Hollow shaft on which a crawler's camera head rotates endlessly. Distances in mm run rearward from the head's rear face.

- Head: 50 mm bore, face O-ring of 53 bore, M3 threads at x = ±12, y = ±30 (x is up), usable for 6.
- Fixed collar from 6. Its seal at 7.5 to 11.5 runs on a hard sleeve, 34.5 x 35 x 6.2.
- Crossed roller bearing 30 x 55 x 10 at 12 to 22.
- Gear from 22: bore 16, web 3.5; six M3 screws and a 4 mm dowel on a 22 mm circle. It must clamp the bearing's inner ring.
- Slip ring, put in from the head's side: capsule 12.4 x 29, flange 24 x 1.5, three M2 screws on a 19 mm circle.
- Filling air must get past the slip ring into the head.
- Setting the crawler down on its nose at 2 g gives 60 N m, and a real fall more; drive torque 2.2 N m.
- Sewage in front of the seal.
- 200 a year.

Bearing, seal and gear must share one axis, so bearing seat, spigot and seal land are turned in one chucking, from 6061. The aluminium is too soft for a lip in grit, and the land therefore carries the hard sleeve.

A disc 76 mm across and 5.2 mm thick covers the head's O-ring and keeps 0.8 mm from the collar. Its four M3 heads are sunk flush. When the crawler is set down on its nose at 2 g, the most loaded one takes 500 to 600 N.

The 30 mm journal ends at 21.9, just short of the bearing's back, so the gear's screws clamp the inner ring. A 16 mm spigot centres the gear.

The 13 mm bore passes the capsule. Weakened by it, the journal still sees only 60,000/2,557 = 23 MPa. A slot 1.5 mm deep in the front face runs out from under the slip ring's flange and lets the air through.

The part in CadQuery (millimetres):

```python
"""Spindle. Its journal ends short of the bearing's back, so that the roll gear's screws clamp the inner ring.
Z is the axis and points rearward, and x points up when the head is upright. The head's rear face lies at z = -36."""

from math import cos, radians, sin
import cadquery as cq

FLANGE_FACE = -24
COLLAR_FACE = -30
ROLL_BEARING = (30, 55, 10)
ROLL_HUB_X = FLANGE_FACE + ROLL_BEARING[2]
ROLL_WEB_X = ROLL_HUB_X + 3.5
ROLL_SPIGOT_D = 16
ROLL_DOWEL, *ROLL_SCREWS = [(11 * cos(radians(a)), 11 * sin(radians(a))) for a in (30, *range(0, 360, 60))]
SPINDLE_FACE, SPINDLE_SEAT, SPINDLE_SCREWS = -36, -34, [(y, z) for y in (-30, 30) for z in (-12, 12)]
WEAR_SLEEVE = (34.5, 35, 6.2)
AIR_SLOT = (3, 1.5)
SLIP_RING_SCREWS = [(9.5 * cos(radians(a)), 9.5 * sin(radians(a))) for a in (60, 180, 300)]
PITCH = {2: 0.4, 2.5: 0.45, 3: 0.5, 4: 0.7, 5: 0.8, 6: 1, 8: 1.25, 10: 1, 12: 1.5}
CLEAR = {2: 2.4, 2.5: 2.9, 3: 3.4, 4: 4.5, 5: 5.5, 6: 6.6, 8: 9}


def tapped(body, places, size, engaged):
    """Blind threads for screws that enter by engaged, with run-out and core hole below."""
    thread = round(engaged + 1.6 * PITCH[size] + 0.05, 1)
    core = round(thread + 1.6 * PITCH[size] + 0.05, 1)
    return body.pushPoints(places).hole(size, thread).pushPoints(places).hole(size - PITCH[size], core)


def reamed(body, places, d, depth):
    """Blind dowel holes, with the drill's run-out below."""
    return body.pushPoints(places).cskHole(d, d + 0.6, 90, depth).pushPoints(places).hole(d - 0.2, depth + 0.6)


FORK_BORE = 50

land, journal, spigot, end = WEAR_SLEEVE[0] / 2, ROLL_BEARING[0] / 2, ROLL_SPIGOT_D / 2 - 0.01, ROLL_HUB_X - 0.1
back, pilot, collar = SPINDLE_FACE - 2, FORK_BORE / 2 - 0.03, COLLAR_FACE - 0.8

spindle = (
    cq.Workplane("XZ")
    .polyline([
        (6.5, back), (pilot - 0.4, back), (pilot, back + 0.4), (pilot, SPINDLE_FACE),
        (38, SPINDLE_FACE), (38, collar - 0.5), (38 - 0.5, collar),
        (land, collar), (land, FLANGE_FACE - 0.3), (land - 0.3, FLANGE_FACE),
        (journal, FLANGE_FACE), (journal, end - 0.5), (journal - 0.5, end),
        (spigot, end), (spigot, ROLL_WEB_X - 0.3), (spigot - 0.3, ROLL_WEB_X), (6.5, ROLL_WEB_X),
    ])
    .close()
    .revolve(360, (0, 0, 0), (0, 1, 0))
)

spindle = spindle.copyWorkplane(cq.Workplane("XY", origin=(0, 0, end)))
spindle = tapped(spindle, ROLL_SCREWS, 3, 6.4)
spindle = reamed(spindle, [ROLL_DOWEL], 4, 6.4)

spindle = (
    spindle.copyWorkplane(cq.Workplane("XY", origin=(0, 0, collar)))
    .pushPoints([(z, y) for y, z in SPINDLE_SCREWS])
    .cboreHole(CLEAR[3], 6, collar - SPINDLE_SEAT)
)

rear = cq.Plane(origin=(0, 0, back), xDir=(1, 0, 0), normal=(0, 0, -1))
spindle = (
    spindle.copyWorkplane(cq.Workplane(rear))
    .pushPoints([(10, 0)])
    .slot2D(12, AIR_SLOT[0])
    .cutBlind(-AIR_SLOT[1])  # lets the fill past the slip ring
)
spindle = tapped(spindle, SLIP_RING_SCREWS, 2, 3.5)

result = spindle
```
